This part holds the greased gear train of a hand-driven burette, guides its vertical rack and carries the head's housing. With zero at the rack's axis and the flat top of the supporting sleeve, the axle is 43.5 mm up and 7.77 mm behind, the lay shaft 20.77 mm up and 10 mm behind, both in bushes 8 mm outside, and the idler's 6 mm pin is 36.34 mm up and 3.79 mm in front; the gears take 26 mm along the shafts, the largest is 29.6 mm across, and the rack runs in two bushes 10 mm outside. The sleeve offers a 16 mm hole that narrows to 15.8 mm, 7 mm deep, and three evenly spaced screw bosses on an 11 mm radius, one of them straight to the left as seen from the front, the sensor board's front face stands 6.3 mm in front, its two screws are 6.5 mm to the left, 9 and 25 mm up, and its plug comes in from the right, 23.5 mm up and 3.8 mm in front, the housing's two bosses are 64.5 mm up, 20.5 mm behind and 18 mm apart, and a circuit board's pins end 16.5 mm in front. Forced wheels put 450 N on the rack; 2,000 a year.

Gear centres decide how this drive feels, so one piece holds them all: 13.6 mm from axle to idler, 20.8 mm from idler to lay shaft and 10 mm from there to the rack. I mould it in PBT with 30% glass, which is stiff and hardly swells with moisture.

It is a box of 36 x 35.5 x 57 mm with walls of about 3 mm, open at the back so that the gears go in. The shaft bores are moulded small, then reamed to 8 mm H7 straight through both walls, which keeps each pair in line. If one wall took both tooth forces on the lay shaft, 480 + 235 N, it would see 715 / (3 x 8) = 30 MPa.

Two cheeks hold the idler's pin on both sides of the wheel. A 3 mm spigot centres the frame in the sleeve and holds the lower rack bush; the upper one is in the roof, 56.5 mm higher. Holes in the roof let a driver reach the three screws. An ear above the box meets the housing's bosses.

The part in CadQuery (millimetres):

```python
"""Drive frame; z is measured from the axle, 43.5 mm above the sleeve's top, and y runs to the back."""

from math import cos, radians, sin, tan
import cadquery as cq

DRAFT = 1
FINE_DRAFT = 0.5  # on long cores and bosses
SPOUT_Z = 250
BLOCK_TOP = 47
SLEEVE_Z = SPOUT_Z + BLOCK_TOP
SLEEVE_H = 110
SLEEVE_SCREWS = [(11 * cos(radians(a)), 11 * sin(radians(a))) for a in (60, 180, 300)]
PILOT_R, PILOT_H = 7.9, 3  # the frame's spigot in the sleeve
AXLE_Z = 450.5
WALL = 2.5
CLEAR_D = 3.2
SMALL_BOSS_D = 4.6
SMALL_PILOT_D = 1.8
SENSOR_PLUG = (7.2, -6.5)
SENSOR_Y = -5.3
SENSOR_Z = -26.5
SENSOR_T = 1
SENSOR_SCREWS = [(-6.5, -8), (-6.5, 8)]
MODULE = 0.8
PINION_TEETH = 17
GEAR_TEETH = 35
RACK_D = 8
SHAFT_D = 6
PITCH_R = MODULE * PINION_TEETH / 2
LAY_Y = RACK_D / 2 - MODULE + PITCH_R
CENTRES = MODULE * (PINION_TEETH + GEAR_TEETH) / 2
MESHES = [radians(3 * 360 / (2 * PINION_TEETH)), radians(7 * 360 / (PINION_TEETH + GEAR_TEETH))]  # here all wheels mesh with a tooth pointing forward
IDLER_Y, IDLER_Z = LAY_Y - CENTRES * cos(MESHES[1]), -2 * PITCH_R * sin(MESHES[0])  # through the idler, turning the wheels away from the user fills
AXLE_Y, LAY_Z = IDLER_Y + 2 * PITCH_R * cos(MESHES[0]), IDLER_Z - CENTRES * sin(MESHES[1])
IDLER_L = 9
CHEEK_T = 3
CHEEK_W = 11
FRAME_X, FRAME_Y, FRAME_Z, FRAME_WALL = (-22, 14), (-15, 20.5), (SLEEVE_Z + SLEEVE_H - AXLE_Z, 13.5), 3
EAR_W, EAR_TOP, EAR_SCREWS = 27, 26, [(-9, 21), (9, 21)]
BUSH_L = 6
BUSH_FLANGE_T = 1
GEAR_X = FRAME_X[0] + BUSH_L - BUSH_FLANGE_T + 0.2


def hole(at, way, d, depth):
    return cq.Solid.makeCylinder(d / 2, depth, cq.Vector(*at), cq.Vector(*way))


def post(at, way, d, length, draft=FINE_DRAFT):
    """A boss or hole that widens from its tip at the given place."""
    return cq.Solid.makeCone(d / 2, d / 2 + length * tan(radians(draft)), length, cq.Vector(*at), cq.Vector(*way))


def cored(at, way, d, depth):
    """A moulded hole that narrows from its mouth at the given place."""
    return cq.Solid.makeCone(d / 2, d / 2 - depth * tan(radians(FINE_DRAFT)), depth, cq.Vector(*at), cq.Vector(*way))


def frame_room():
    (x0, x1), (y0, y1), (z0, z1) = FRAME_X, FRAME_Y, FRAME_Z
    outline = (
        cq.Sketch()
        .rect(x1 - x0 - 2 * FRAME_WALL + 0.3, z1 - z0 - 2 * FRAME_WALL + 0.3)
        .vertices()
        .fillet(1.5)
        .reset()
    )
    return (
        cq.Workplane("XZ", origin=((x0 + x1) / 2, y1, (z0 + z1) / 2))
        .placeSketch(outline)
        .extrude(y1 - y0 - WALL, taper=FINE_DRAFT)
    )


reaming_stock = 0

(x0, x1), (y0, y1), (z0, z1) = FRAME_X, FRAME_Y, FRAME_Z
bosses = [(x, SENSOR_Y - SENSOR_T, SENSOR_Z + z) for x, z in SENSOR_SCREWS]

frame = cq.Workplane("XY", origin=(x0, y0, z0)).box(x1 - x0, y1 - y0, z1 - z0, centered=False)

# the ear that the rear shell is screwed to
ear = (
    cq.Workplane("XY", origin=(0, y1, z1))
    .moveTo(0, -(WALL + 0.1) / 2)
    .rect(EAR_W + 4 * 0.1, WALL + 0.1)
    .workplane(offset=EAR_TOP - z1)
    .moveTo(0, -(WALL - 0.07) / 2)
    .rect(EAR_W - 4 * 0.07, WALL - 0.07)
    .loft()
)
frame = frame.union(ear).cut(frame_room())

frame = frame.union(post((0, 0, z0 - PILOT_H), (0, 0, 1), 2 * PILOT_R - 0.05, PILOT_H))
for at in bosses:
    frame = frame.union(post(at, (0, -1, 0), SMALL_BOSS_D, at[1] - y0 - 1))

# the idler's cheeks
cheek_l = IDLER_Y + 4 - y0
spread = 2 * cheek_l * tan(radians(FINE_DRAFT))
for x in (GEAR_X - 0.3 - CHEEK_T / 2, GEAR_X + IDLER_L + 0.3 + CHEEK_T / 2):
    cheek = (
        cq.Workplane("XZ", origin=(x, IDLER_Y + 5, IDLER_Z))
        .rect(CHEEK_T - 0.2, CHEEK_W)
        .workplane(offset=cheek_l)
        .rect(CHEEK_T - 0.2 + spread, CHEEK_W + spread)
        .loft()
    )
    frame = frame.union(cheek)

# for the sensor's plug
plug = (
    cq.Workplane("ZY", origin=(x1, SENSOR_Y + 1.5, SENSOR_Z - SENSOR_PLUG[1]))
    .placeSketch(cq.Sketch().rect(10, 7).vertices().fillet(1.5).reset())
    .extrude(FRAME_WALL + 0.3, taper=DRAFT)
)
frame = frame.cut(plug)

holes = [hole((x0, y, z), (1, 0, 0), SHAFT_D + 2 - reaming_stock, x1 - x0) for y, z in ((AXLE_Y, 0), (LAY_Y, LAY_Z))]
holes += [hole((x0, IDLER_Y, IDLER_Z), (1, 0, 0), SHAFT_D - 0.03, -x0)] * (not reaming_stock)
holes += [hole((0, 0, z0 - PILOT_H), (0, 0, 1), RACK_D + 2 - reaming_stock, z1 - z0 + PILOT_H)]
holes += [hole((x, y, z), (0, 0, way), d, 4) for x, y in SLEEVE_SCREWS for z, way, d in ((z0, 1, CLEAR_D), (z1, -1, 6.5))]  # screws below, the driver above
holes += [cored(at, (0, -1, 0), SMALL_PILOT_D + 0.15, 6.2) for at in bosses]
holes += [hole((x, y1, z), (0, -1, 0), CLEAR_D, WALL + 1) for x, z in EAR_SCREWS]
for tool in holes:
    frame = frame.cut(tool)

result = frame
```
